Needed: the shaft that carries a hand lever's motion to two small cranks, which draw the rotation lock of a glass lifter.

Measure along the shaft from the middle of its housing. The housing is a folded steel channel; its 3 mm walls have their outer faces at ±22.5 mm, with 12 mm bearing holes. The cranks are 8 mm thick, centred at ±9 mm, with 12 mm bores; they must turn with the shaft and point the same way. They are already between the walls when the shaft goes in from the left. The lever is a 6 mm plate of weldable steel, and its inner face must stand at -46 mm to pass the lift bar. On the right, stay within 35 mm.

The lever swings 30°. At worst a hand puts 400 N on it, 82 mm out: 33 N m. The middle of its knob stands at -62 mm. Outdoor use, 400 shafts a year.

Everything from the left wall onward must pass through a 12 mm hole, so nothing on that length is thicker than the journal. The shaft is turned from bar. S355 is chosen because the lever is welded on.

An 8 mm spigot centres the lever plate. Next comes an 18 mm collar from -46 to -23 mm: it gives the weld a face, sets the lever's distance and keeps the shaft from sliding in further, with 0.5 mm of play at the left wall. The journal is 11.92 mm, a running fit in the 12 mm holes. At +23 mm an 8 mm groove takes an E-clip that keeps the shaft in, and the shaft ends at 27 mm.

Two parallel 4 mm cross holes at ±9 mm take spring pins for the cranks, so both point the same way. They also make the weakest section: 33 N m on about 237 mm³ gives 140 MPa in shear, against roughly 205 MPa at yield. The hand also bends the shaft, as the knob stands well outside the left wall. If the crank at -9 mm takes the whole torque, it pushes back with about 1.5 kN, 21 mm out, and the bending at its hole is about 25 N m. The hole lies within 20° of square to the pull, which leaves about 147 mm³: 170 MPa. Together that is √(170² + 3 × 140²), about 295 MPa, against 355 MPa at yield: it holds, with a margin of 1.2.

The model, in build123d:

```python
"""Rotation shaft."""

from build123d import *

RIGHT = (1, 0, 0)
BACK = (0, 1, 0)
UP = (0, 0, 1)
CUT = Mode.SUBTRACT
CLIP_GROOVE = {6: 0.75, 8: 1.05}  # DIN 6799: diameter and width
LEVER_T = 6
CRANK_X = 9
ROTATION_SHAFT_D = 12
ROTATION_HUB_D = 18
ROTATION_SPIGOT = 8
ROTATION_LEVER_X = -46
HOUSING_W = 45
SHAFT_CLIP_X = HOUSING_W / 2 + 0.5


def at(point, axis=UP, across=None):
    """A place: the piece's z lies along axis, its x along across."""
    return Plane(point, across or (BACK if axis[0] else RIGHT), axis).location


def rod(d, z0, z1, mode=Mode.ADD):
    with Locations((0, 0, (z0 + z1) / 2)):
        Cylinder(d / 2, abs(z1 - z0), mode=mode)


def rims(part, *places):
    """The circular edges at each (diameter, z)."""
    circles = part.edges().filter_by(GeomType.CIRCLE)
    return [e for d, z in places for e in circles if abs(2 * e.radius - d) < 0.01 and abs(e.arc_center.Z - z) < 0.01]


d, end = ROTATION_SHAFT_D - 0.08, SHAFT_CLIP_X + 4
with BuildPart() as shaft:
    rod(ROTATION_SPIGOT, ROTATION_LEVER_X - LEVER_T, ROTATION_LEVER_X)
    rod(ROTATION_HUB_D, ROTATION_LEVER_X, -SHAFT_CLIP_X)
    rod(d, -SHAFT_CLIP_X, SHAFT_CLIP_X)
    rod(8, SHAFT_CLIP_X, end)
    rod(d, SHAFT_CLIP_X + CLIP_GROOVE[8], end)
    chamfer(rims(shaft, (d, end)), 0.6)
    with Locations([at((0, 0, s * CRANK_X), RIGHT) for s in (-1, 1)]):
        rod(4, -d, d, CUT)

result = shaft.part
```
